Shoppers will put bags on a robot's flat top, which is only a thin plastic panel. Something must carry 200 N there, 35 mm from the centre toward the front, over a computer that sits below.

Datum: the base's axis on the steel deck plate; x runs from the front to the mast. The plate has M4 threads at x = -34 and 24, y = ±83. The panel's underside is 136.6 mm up, and a 2 mm rubber pad goes under it. The computer fills x = -80 to 40, y = ±55, up to 32 mm, and its plugs come out at both x ends.

A lamp board with holes at x, y = ±28 hangs under the top. It lights marks in the panel: 11 mm at the centre, then four of 7 mm at 14 mm and four of 4 mm at 25 mm, on the x and y axes. Two antenna holders need a pair of M3 fixings on each y side, at x = -13 and 3, 112 mm up. 150 a year, indoors.

A bridge that is open toward both x ends leaves the computer's plugs free. It is one strip of 3 mm 5052-H32, 82 mm wide, laser-cut and bent four times: feet, legs and top. This alloy bends at a 3 mm inside radius without cracking.

The legs' middles stand 140 mm apart, well clear of the computer, and the feet reach y = ±92 with four 4.5 mm holes. The top lies 134.6 mm up, so the rubber pad just fills the gap under the panel.

The light holes are 1 mm larger than the marks and leave 44 mm of section at the centre. With no help from the legs, 200 N x 140 / 4 = 7 N m on 66 mm³ gives a mean 106 MPa, against about 160 yield. The load sits near one edge and raises that locally, so a press test must confirm it.

Drilled 4.2 mm holes take clinched standoffs for the lamp board and clinched nuts for the antenna holders.

The model, in CadQuery:

```python
"""Deck support. A bridge over the image computer. Light guide and pad lie on it, the lamp board hangs under it, and its legs carry the antennas.

x and y are the brief's, but z counts from the ground: the deck plate's top is z = 301."""

import math
import cadquery as cq

GLUE = 0.1  # bond line
DECK_Z = 434
LEDGE_H = 3.4
PANEL_T = 2
PANEL_SEAT = GLUE + LEDGE_H + GLUE  # height of the panel's underside above DECK_Z, the edge of the robot's cover
CROSS = [(0, 11), (14, 7), (25, 4)]  # lit marks on the deck: distance from the middle, diameter
CLEAR = {3: 3.4, 4: 4.5, 5: 5.5, 6: 6.6, 8: 9}  # ISO 273 clearance holes
BOARD_EDGE = 5
DECK_PLATE_Z = 301
SUPPORT_X, SUPPORT_Y, SUPPORT_T, SUPPORT_FOOT, SUPPORT_SCREWS = (-46, 36), 70, 3, 92, (58, 166)  # bears what is put on the deck
LAMP_BOARD = 66
ANTENNA_Z = 425
ANTENNA_SCREWS = (16, 12)
SUPPORT_MIDDLE = sum(SUPPORT_X) / 2


def around(angle, r):
    """The point at radius r, so many degrees round from -y toward the mast at +x."""
    return r * math.sin(math.radians(angle)), -r * math.cos(math.radians(angle))


PANEL_BACK_Z = DECK_Z + PANEL_SEAT
CROSS_MARKS = [(0, 0, CROSS[0][1])] + [(*around(a, r), d) for r, d in CROSS[1:] for a in (0, 90, 180, 270)]


def grid(dx, dy, at=(0, 0)):
    return [(at[0] + i * dx / 2, at[1] + j * dy / 2) for j in (-1, 1) for i in (-1, 1)]


SUPPORT_FIXINGS = grid(*SUPPORT_SCREWS, (SUPPORT_MIDDLE, 0))
ANTENNA_HOLES = [(SUPPORT_MIDDLE + x, ANTENNA_Z - ANTENNA_SCREWS[1]) for x in (-ANTENNA_SCREWS[0] / 2, ANTENNA_SCREWS[0] / 2)]
LAMP_HOLES = grid(LAMP_BOARD - 2 * BOARD_EDGE, LAMP_BOARD - 2 * BOARD_EDGE)
STANDOFF_D = 4.2  # M3 clinch standoff and its hole
CLINCH_NUT = {3: (4.2, 6.3, 1.5), 4: (5.4, 7.9, 2)}
SUPPORT_TOP = PANEL_BACK_Z - PANEL_T

leg_in, leg_out = SUPPORT_Y - SUPPORT_T / 2, SUPPORT_Y + SUPPORT_T / 2
side = [
    (leg_out, SUPPORT_TOP),
    (leg_out, DECK_PLATE_Z + SUPPORT_T),
    (SUPPORT_FOOT, DECK_PLATE_Z + SUPPORT_T),
    (SUPPORT_FOOT, DECK_PLATE_Z),
    (leg_in, DECK_PLATE_Z),
    (leg_in, SUPPORT_TOP - SUPPORT_T),
]
part = (
    cq.Workplane("YZ", origin=(SUPPORT_X[0], 0, 0))
    .polyline(side + [(-y, z) for y, z in side[::-1]])
    .close()
    .extrude(SUPPORT_X[1] - SUPPORT_X[0])
)

# bends, inside and outside
part = part.edges("|X and (not (>Z or <Z or >Y or <Y))").fillet(SUPPORT_T)
part = part.edges("|X and (>Z or <Z) and (not (>Y or <Y))").fillet(2 * SUPPORT_T)

# holes in the top and the feet
part = part.copyWorkplane(cq.Workplane("XY", origin=(0, 0, SUPPORT_TOP)))
for x, y, d in CROSS_MARKS:
    part = part.pushPoints([(x, y)]).hole(d + 1)
part = part.pushPoints(LAMP_HOLES).hole(STANDOFF_D)
part = part.pushPoints(SUPPORT_FIXINGS).hole(CLEAR[4])

# antenna holes through both legs
part = part.cut(
    cq.Workplane("XZ")
    .pushPoints(ANTENNA_HOLES)
    .circle(CLINCH_NUT[3][0] / 2)
    .extrude(SUPPORT_FOOT, both=True)
)

result = part
```
